A Sun-sensing device has to stand beside a boom, where a bulging thermal blanket doesn't block its view. This part carries it.

- The boom offers two M5 screws, 110 mm apart along it, each with a spacer of 15 mm diameter; the spacer tops are level. Take the first screw as the datum.
- The sensor stands upright with its axis 65 mm along the boom and 95 mm to the side. Its base is 24 mm across, with one M5 thread in the middle.
- The sensor weighs 0.3 kg, with its centre of mass 83 mm above its base.
- Launch: 6 g downward with 2 g sideways.
- The bracket must not turn on the boom.
- Make 2 a year.

Three points have to be joined in one plane, so a flat triangle is enough. Both boom screws hold it, which stops it from turning. I cut it by laser from 4.76 mm 6061-T6 and drill three 5.5 mm holes in a jig; nothing is folded.

The outline lies 12 mm outside the lines between the holes. Each corner is then a 12 mm radius, which just carries the sensor's 24 mm base and gives the 15 mm spacers a full seat.

Loads are small. Two g sideways on the sensor gives 0.3 × 19.6 × 0.083 = 0.5 N m at its base. Across that hole the section is 18.5 × 4.76² / 6 = 70 mm³, so the stress is 7 MPa. At the boom the whole load makes about 2.2 N m. The plate rests there only on its two spacers, so I count no more than 18.5 mm of width at each screw: 2.2 N m over 2 × 70 mm³ is 16 MPa, still far below the 240 MPa at which 6061-T6 yields.

The part in FreeCAD (millimetres):

```python
"""Gate bracket. x runs along the boom; the first boom screw is at x = 770, y = -245, and the spacers' tops are at z = 0."""

import FreeCAD as App
import Part
from FreeCAD import Vector

HINGE_Y = 245
SUN_GATE_R = 770
HORN_R = 880
SUN_GATE_AT, BRACKET_T = (835, -150), 4.76  # it looks past the blanket's waist
CLEARANCE = {3: 3.4, 4: 4.5, 5: 5.5, 6: 6.6}


def discs(at, d, t):
    return [Part.makeCylinder(d / 2, t, Vector(x, y, 0)) for x, y in at]


GATE_SCREWS = [(SUN_GATE_R, -HINGE_Y), (HORN_R, -HINGE_Y)]

corners = [Vector(x, y, 0) for x, y in GATE_SCREWS + [SUN_GATE_AT]]
outline = Part.Face(Part.makePolygon(corners + corners[:1])).makeOffset2D(12)
bracket = outline.extrude(Vector(0, 0, BRACKET_T))
bracket = bracket.cut(discs(GATE_SCREWS + [SUN_GATE_AT], CLEARANCE[5], BRACKET_T))

result = bracket
Part.show(result)
```
